This part is the driven side of the fork in which a robot's arm swings sideways. Its inner face lies 33 mm from the fork's middle plane; from the swing axis, the fork's back is a 12 mm thick block 50 to 62 mm behind, with M4 threads 9 mm and M3 threads 22 mm above and below, all 56 mm back, and the servo's output reaches the face through a 28 mm spacer with four M2.5 screws on a 22 mm circle. It also holds a 5 mm dowel as end stop, 27 mm from the axis and 16° below the line to the back, and two M3 screws of a cover 5 mm ahead of the axis and 22 mm above and below; the servo stalls at 10.6 N m, the lifting drive adds 263 N up or down at the axis, the cover's inside lies about 10 mm out from the plate's inner face at mid-height and 6 mm at its upper and lower edges, and six are built a year.

Both loads act in the plane of the part, so a flat plate is enough. The lifting force adds 263 × 0.056 = 14.7 N m at the back screws, 25.3 N m with the servo's stall torque. Across a 52 × 5 mm section, less its six holes, that is about 23 MPa.

The two M4 screws alone don't hold that moment. Clamping with about 4 kN each, at a friction of 0.2, they hold 2 × 800 × 0.009 = 14.4 N m of the 25.3, and the cover's rear screws, which clamp nylon, add little; the plate could then turn about half a degree in its holes, which would shift the swing axis by 0.5 mm. So two 4 × 12 mm dowels, 56 mm back and 15.5 mm above and below the axis, key the plate to the back. Each takes 25.3 / 0.031 = 816 N of the moment. Their holes are reamed to 3.98 mm in plate and back together, which holds the dowels tight in the back, and then opened to 4.02 mm in the plate alone, so that it slides on. The back's designer is asked for its two holes, 3.98 mm wide and 8 mm deep; the dowels go 7 mm into them and end flush with the plate's outer face.

The outline is laser-cut from 5 mm aluminium 6061, and the holes that matter are then drilled, tapped or reamed. Laser cutting needs no fixture for the outline, and the flat sheet keeps the inner face true.

Two 4.5 mm holes take the M4 screws into the back, two of 4.02 mm slide over its dowels, and two of 3.4 mm let the cover's rear screws pass through to it. The cover's front screws get M3 threads in the plate itself. The servo's four screws pass through 2.9 mm holes. The end stop's hole is reamed to 4.98 mm, so the pin presses in over the full 5 mm. The front corners are cut off, and the plate ends 16 mm beyond the swing axis.

The model, in OpenSCAD:

```openscad
// Horn cheek. Screwed to the roll servo's horn

$fn = 96;

BOTH = [1, -1];

CLEAR_2_5 = 2.9;
CLEAR_3 = 3.4;
CLEAR_4 = 4.5;
DOWEL_UNDER = 0.02;
HORN_CIRCLE = 22;
SHOULDER_SLOPE = 11;
FORK_HALF = 33;
CHEEK_T = 5;
CHEEK_HALF = 26;
CHEEK_END = 16;
ROOT_X = [-62, -50];
ROOT_MID = (ROOT_X[0] + ROOT_X[1]) / 2;

// Seats are [x, z] on the cheek's face
COVER_ROOT_SEATS = [for (s = BOTH) [ROOT_MID, s * 22]];
COVER_END_SEATS = [for (s = BOTH) [5, s * 22]];
CHEEK_SEATS = [for (s = BOTH) [ROOT_MID, s * 9]];
// Two dowels, pressed into the fork's back, keep the plate from turning on it
CHEEK_PIN = 4;
CHEEK_PIN_PLAY = 0.02;
CHEEK_PIN_SEATS = [for (s = BOTH) [ROOT_MID, s * 15.5]];
ROLL_TRAVEL = [5, 93];
ROLL_STOP_R = 27;
ROLL_PIN = 5;

module holes(seats, d) {
    for (p = seats)
        translate(p) circle(d = d);
}

module ring_of(count, circle, d, first = 0) {
    for (k = [0 : count - 1])
        rotate(first + 360 * k / count)
            translate([circle / 2, 0]) circle(d = d);
}

module cheek_outline() {
    end = CHEEK_END;
    half = CHEEK_HALF;
    offset(r = 2) offset(delta = -2)
        polygon([
            [ROOT_X[0], -half], [end - 6, -half], [end, 10 - half],
            [end, half - 10], [end - 6, half], [ROOT_X[0], half]
        ]);
}

module cheek() {
    difference() {
        cheek_outline();
        holes(CHEEK_SEATS, CLEAR_4);
        holes(COVER_ROOT_SEATS, CLEAR_3);
        holes(COVER_END_SEATS, 3);
        rotate(SHOULDER_SLOPE + ROLL_TRAVEL[0])
            holes([[-ROLL_STOP_R, 0]], ROLL_PIN - DOWEL_UNDER);
    }
}

rotate([90, 0, 0])
    translate([0, 0, FORK_HALF])
        linear_extrude(CHEEK_T)
            difference() {
                cheek();
                rotate(SHOULDER_SLOPE) ring_of(4, HORN_CIRCLE, CLEAR_2_5, 45);
                holes(CHEEK_PIN_SEATS, CHEEK_PIN + CHEEK_PIN_PLAY);  // reamed with the back, then opened
            }
```
